- Job: joins a tilt cylinder's fork to the crank that it drives, on a lifter for stone slabs.
- Fork: 40 mm wide over both cheeks, gap 20.3 mm, holes 20 mm.
- Crank: a bronze bush in the gap, bore 20 mm, 20 mm long, which turns on this part through 90° at each lift.
- Load: 3.9 kN across the axis, in either direction.
- It must come out for service with hand tools, from one side, and may not work loose.
- Side play is to be adjustable, since washers and fork vary in width.
- Wet surroundings with stone slurry; greased monthly.
- 300 a year.

The bush sets the diameter at 20 mm, and strength is no problem. The load leaves through two cheeks whose middles are 30 mm apart: 1950 N x 10 mm is about 20 N m on 778 mm³, or 25 MPa. C45 is ample. Zinc plating keeps rust off the head and the ends; under the bush it wears through, and there the grease has to keep the water out.

I turn the shank to 19.94 mm, so that it still slides in by hand when plated. A head 28 mm across and 4 thick stops it on one side. On the other, a 19 mm groove takes a standard circlip.

The groove begins 44.5 mm from the head: 40 for the fork, 3 for a washer and 1.5 for a shim, whose thickness is chosen to take up the play. Another 4 mm of shank beyond the circlip back up the groove, and a 1.5 mm chamfer finds the holes. Everything but the cross hole for the grease is round, so it comes off a lathe; that hole is drilled and deburred afterwards.

The monthly grease comes through the pin, since the cheeks leave only 0.15 mm free at each end of the bush. The head takes an M6 grease nipple, screwed in after plating. A 5 mm hole, the tap drill for M6, runs along the axis, 26 mm deep from the head's outer face. A 3 mm hole crosses it 20 mm under the head, at the middle of the bush. It goes right through, so that one of its mouths is always clear of the loaded side. At the edge of that hole the stress is about three times 25 MPa, or 75 MPa, which C45 still bears with ease.

The part in OpenSCAD (millimetres):

```openscad
// Fork pin.

$fn = 96;

PIN_D = 20;
FORK_W = 40;
PIN_PLAY = 0.06;
PIN_HEAD_D = 28;
PIN_HEAD_H = 4;
SHIM_T = 1.5;  // 0.5 to 2.5 is chosen to suit the widths of fork and washer
CLIP_D = 19;  // DIN 471
CLIP_T = 1.2;
CLIP_GROOVE = 1.3;
WASHER_T = 3;  // ISO 7089, for M20
NIPPLE_D = 6;  // M6, drawn at its outside diameter, for a grease nipple DIN 71412
NIPPLE_DEPTH = 8;
GREASE_D = 5;  // the tap drill for M6
GREASE_DEPTH = 26;  // from the head's outer face
CROSS_D = 3;  // leads the grease to the middle of the bush

grip = FORK_W;

r = (PIN_D - PIN_PLAY) / 2;
clip = -grip - WASHER_T - SHIM_T;
end = clip - CLIP_T - 4;

// Profile of the groove as (radius, z)
module groove(inside, outside, z0, z1) {
    translate([inside / 2, z0])
        square([(outside - inside) / 2, z1 - z0]);
}

difference() {
    rotate_extrude()
        difference() {
            polygon([
                [0, PIN_HEAD_H],
                [0, end],
                [r - 1.5, end],
                [r, end + 1.5],
                [r, 0],
                [PIN_HEAD_D / 2, 0],
                [PIN_HEAD_D / 2, PIN_HEAD_H - 1],
                [PIN_HEAD_D / 2 - 1, PIN_HEAD_H]
            ]);
            groove(CLIP_D, PIN_HEAD_D, clip - CLIP_GROOVE, clip);
            groove(0, NIPPLE_D, PIN_HEAD_H - NIPPLE_DEPTH, PIN_HEAD_H + 1);
            groove(0, GREASE_D, PIN_HEAD_H - GREASE_DEPTH, PIN_HEAD_H + 1);
        }
    translate([0, 0, -grip / 2])
        rotate([0, 90, 0])
            cylinder(d = CROSS_D, h = PIN_D + 2, center = true);
}
```
